This is the upright front plate of a hollow pedestal that carries a clamping quill.

- Datum: middle of the plate's foot, on the base plate. The top plate lies 512 mm higher.
- It stands between two leaning side plates, 7.94 mm thick. Their outer faces are 265 mm from the middle at the foot and 150 mm at the top.
- A sloping back plate stands 420 mm behind it at the foot and 272 mm behind at the top.
- Two M16 hex bolts stand in the base, 45 mm behind the face and 190 mm to either side. A spanner must reach them from the front.
- The quill pushes back with up to 3 kN, 611 mm above the foot, and so pulls on this plate.
- Workshop air; 20 needed a year.

Laser-cut S235 plate, 7.94 mm thick, suits a welded pedestal at 20 a year. The outline is a trapezoid 512 mm high, 514 mm wide at the foot and 284 mm at the top, which fills the space between the leaning sides.

The bolts decide the rest. A window 420 mm wide and 74 mm high is cut up from the foot. It runs 20 mm past each bolt's centre, so a spanner gets onto the head and can swing.

That leaves two legs, each 30 mm wide at the window's top corner. There the quill's moment is 3 kN × 0.54 m, and the back plate is 0.40 m away, so the face pulls with 4.0 kN. Over 2 × 30 × 7.94 mm² that is about 8 MPa, even if the side plates take nothing.

The part in build123d (millimetres):

```python
"""Pedestal face, laid flat: y runs up the plate from the middle of its foot, and its front is at z = 0."""

import math
from build123d import *

def span(size, middle=0):
    return (middle - size / 2, middle + size / 2)


PEDESTAL_T, PEDESTAL_H = 7.94, 512
PEDESTAL_HALF = (265, 150)
PEDESTAL_WINDOW = (420, 74)
SIDE_LEAN = math.atan2(PEDESTAL_HALF[0] - PEDESTAL_HALF[1], PEDESTAL_H)


def block(xs, ys, zs, mode=Mode.ADD):
    with Locations((min(xs), min(ys), min(zs))):
        Box(*(abs(b - a) for a, b in (xs, ys, zs)), align=Align.MIN, mode=mode)


def prism(plane, corners, amount, mode=Mode.ADD, both=False):
    with BuildSketch(plane) as outline:
        with BuildLine():
            Polyline(*corners, close=True)
        make_face()
    extrude(outline.sketch, amount=amount, dir=plane.z_dir, mode=mode, both=both)


lean = 0

slant, toe = PEDESTAL_H / math.cos(lean), PEDESTAL_T * math.tan(lean)
low, top = (PEDESTAL_HALF[0] - PEDESTAL_T / math.cos(SIDE_LEAN) - v * math.cos(lean) * math.tan(SIDE_LEAN) for v in (toe, slant))
with BuildPart() as plate:
    prism(Plane.XY, [(-low, toe), (low, toe), (top, slant), (-top, slant)], -PEDESTAL_T)
    block(span(PEDESTAL_WINDOW[0]), (0, toe + PEDESTAL_WINDOW[1] / math.cos(lean)), (-PEDESTAL_T, 0), Mode.SUBTRACT)

result = plate.part
```
